- Joins a level forearm to the vertical spindle it swings on.
- Datum: underside of the spindle's collar, on the spindle's axis; sizes count downward.
- Spindle: 70 mm diameter, collar 100 mm across, with a 4 mm fillet under the collar. A washer of 110 mm and a nut clamp this part against the collar; the washer's face is 150 mm down.
- Forearm: box tube 120 mm deep, 80 mm wide, wall 8 mm, centre 80 mm down, cut square, ending 47 mm from the axis.
- A 20 mm thick brake bracket, its end cut hollow to 135 mm diameter, meets this part on the side away from the forearm, 42 to 62 mm down.
- Load: 6.3 kN m of bending from the forearm.
- Quantity: 30 a year.

The forearm's whole bending moment passes through this piece, so it must weld well and grip the spindle along its length. I turn it from S355 hollow bar: 135 mm outside to fit the bracket, 150 mm long to fill the clamped length.

The tube is cut square, so I mill a flat 47 mm from the axis. The flat is 97 mm wide and the tube 80 mm, which leaves about 8 mm each side for the weld. In height the boss stands 20 mm above the tube and 10 mm below it. A square tube end on a flat can be bevelled and butt-welded all round. Between flat and bore 12 mm of steel remains.

The bore's upper mouth has a 4.5 mm chamfer. Without it the boss would ride on the 4 mm fillet and never seat on the collar. The bore is finished to 70 mm after welding, since the heat pulls it out of round.

CAD program (build123d, mm):

```python
"""Forearm boss. z points up along the spindle's axis, and z = 0 lies 22 mm above the underside of the spindle's collar."""

from collections import namedtuple
from functools import cache
from build123d import *

Taper = namedtuple("Taper", "bore od width cone cup corner")
COLLAR_FILLET = 4  # under the spindle's collar
ELBOW_BEARING = Taper(70, 100, 20, 20, 16, 1)
FORE_BOSS_D = 135
FORE_FLAT = 47
FORE_BOSS_TOP = -22
FORE_BOSS_LOW = -172
DOWN = (Align.CENTER, Align.CENTER, Align.MAX)


def half_section(start, outside, inside=(), lead=1):
    """Half of a turned piece from z = start; outside and inside are runs of (diameter, z at its end). Free corners get a lead-in, grooves stay square."""

    def wall(runs, sign):
        points, low = [], start
        for k, (d, high) in enumerate(runs):
            for z, beyond, way in ((low, runs[:k][::-1], 1), (high, runs[k + 1 :], -1)):
                free = d and all(sign * (d - other) > 0 for other, _ in beyond)
                size = min(lead, 0.2 * abs(d - beyond[0][0]) if beyond else lead, 0.4 * (high - low))
                points += [(d / 2 - sign * size, z), (d / 2, z + way * size)][::way] if free else [(d / 2, z)]
            low = high
        return points

    with BuildSketch(Plane.XZ) as section:
        Polygon(*wall(outside, 1), *wall(inside or [(0, outside[-1][1])], -1)[::-1], align=None)
    return section.sketch


def widen_mouth(d, z):
    """A chamfer at the top of a bore, which clears its spindle's fillet."""
    size = COLLAR_FILLET + 0.5
    with Locations((0, 0, z)):
        Cone(d / 2, d / 2 + size, size, align=DOWN, mode=Mode.SUBTRACT)


def flatted_boss(d, low, high, bores):
    """A round boss with a flat toward +x, on which the forearm's tube is welded."""
    with BuildPart() as boss:
        revolve(half_section(low, [(d, high)], bores), axis=Axis.Z)
        split(bisect_by=Plane.YZ.offset(FORE_FLAT), keep=Keep.BOTTOM)
    return boss.part


@cache
def make_forearm_boss():
    with BuildPart() as boss:
        add(flatted_boss(FORE_BOSS_D, FORE_BOSS_LOW, FORE_BOSS_TOP, [(ELBOW_BEARING.bore, FORE_BOSS_TOP)]))
        widen_mouth(ELBOW_BEARING.bore, FORE_BOSS_TOP)
    return boss.part


result = make_forearm_boss()
```
